Two steel frame posts, 50 mm square, stand 1,036 mm apart, face to face, on each long side of our machine cabinet. Design the rail that ties their tops together. It also carries the edge of the roof, and doors shut against it: two on the near side, one on the far side. We need 24 a year, two per cabinet.

Datum: midway between the posts, x along the rail, at the level of the posts' tops and flush with their outer faces.

- Roof: a steel sheet of 18 kg, shared by two rails, with 5.5 mm holes at x = ±450, 25 mm in from the outer face.
- Door sensors: M12 x 1, with a thread 62 mm long, at x = ±150 (far side: +150 only), 25 mm below the top. They screw in from outside, and their plugs need the thread's end free inside.
- Door latches, near side only: at x = ±43 their cams swing up behind the rail, 50.3 mm in from the outer face, to 8 mm below the top.

The cabinet stands indoors.

The rail needs a flat top for the roof, a flat back for the latch cams and a depth just under 50.3 mm. Square tube of 50 x 50 x 3 mm gives all of these, matches the posts and nominally leaves the cams 0.3 mm. It is S235, sawn square to 1,036 mm, welded between the posts and powder-coated.

Such tube may be 0.5 mm oversize, and powder on two faces adds some 0.16 mm, so a cam could strike the rail by 0.36 mm. A rail welded a little too far in adds to that. After welding and before coating, the back of the near side's rails must therefore lie no more than 50.0 mm in from a straightedge across the posts' outer faces, between x = -110 and 110; any excess is ground off the back. That leaves the cams 0.14 mm.

The load is small. Half the roof, 90 N, bends it by 5 x 90 x 1,036³ / (384 x 210,000 x 198,000) = 0.03 mm, so the sensors keep their distance from the doors.

The 3 mm wall is thick enough to tap, which saves nuts inside a closed tube. Two M5 threads in the top take the roof's screws. The sensors' holes go through both walls, and 12 mm of each sensor's thread stands out behind for the plug.

Only the front wall is threaded, M12 x 1, and its three turns hold the sensor; the holes in the back wall are plain ones of 13 mm. The walls are 44 mm apart, more than the length of a usual tap's thread, so threads in both would not line up and the sensor would jam in the second. Each rail must be welded in with its 13 mm holes toward the inside of the cabinet. The two rails of a cabinet are made alike, and one is turned end for end.

A 7 mm hole in the underside near one end is the lowest opening, where wash water drains before coating.

The part in build123d (millimetres):

```python
"""Roof rail A. z is up; the origin lies on the tube's axis, 25 mm below the brief's datum and 25 mm in from it. The front, toward the doors, looks to -y."""

import math
from build123d import *

TUBE, TUBE_WALL = 50, 3
WELD_VENT = 7  # drains the tube
MID_Y = 1111
BAY_A = MID_Y - 1.5 * TUBE
ROOF_PITCH = 450
SENSOR_D = 12  # M12 x 1, in the front wall only
SENSOR_PASS = 13  # plain, in the back wall
SENSOR_XS = (-150, 150)
CENTRE, CUT = [(0, 0)], Mode.SUBTRACT


def spot(axis, u, v, along):
    return {"Z": (u, v, along), "X": (along, u, v), "Y": (u, along, v)}[axis]


def raise_sketch(sketch, a, b, axis="Z", mode=Mode.ADD):
    plane = {"Z": Plane.XY.offset(a), "X": Plane.YZ.offset(a), "Y": Plane.XZ.offset(-a)}[axis]
    extrude(plane * sketch, amount=abs(b - a), dir=spot(axis, 0, 0, math.copysign(1, b - a)), mode=mode)


def boss(d, a, b, at=CENTRE, axis="Z", mode=Mode.ADD):
    with BuildSketch() as section:
        with Locations(*at):
            Circle(d / 2)
    raise_sketch(section.sketch, a, b, axis, mode)


def drill(d, a, b, at=CENTRE, axis="Z"):
    boss(d, a, b, at, axis, CUT)


def pad(wide, long, radius, a, b, at=CENTRE, axis="Z", mode=Mode.ADD, rim=0):
    """A rectangle with round corners; with rim, only a band of that width inside its outline."""
    with BuildSketch() as section:
        with Locations(*at):
            RectangleRounded(wide, long, radius) if radius else Rectangle(wide, long)
            if rim:
                RectangleRounded(wide - 2 * rim, long - 2 * rim, radius - rim, mode=CUT)
    raise_sketch(section.sketch, a, b, axis, mode)


def box_tube(a, b, axis, wall=TUBE_WALL):
    pad(TUBE, TUBE, wall + 2, a, b, axis=axis, rim=wall)


long = BAY_A
top = (-ROOF_PITCH, ROOF_PITCH)
side = ()
back = ()
bolts = ()
sensors = SENSOR_XS
wall = TUBE_WALL
thread = 5

with BuildPart() as part:
    box_tube(-long / 2, long / 2, "X", wall)
    drill(WELD_VENT, -TUBE / 2, 0, [(20 - long / 2, 0)])
    if top:
        drill(thread, 0, TUBE / 2, [(x, 0) for x in top])
    for face, row in ((-TUBE / 2, side), (TUBE / 2, back)):
        if row:
            drill(5, face, 0, [(x, 0) for x in row], "Y")
    if bolts:
        drill(11, -TUBE / 2, TUBE / 2, [(x, 0) for x in bolts])
    if sensors:
        drill(SENSOR_D, -TUBE / 2, 0, [(x, 0) for x in sensors], "Y")
        drill(SENSOR_PASS, 0, TUBE / 2, [(x, 0) for x in sensors], "Y")

result = part.part
```
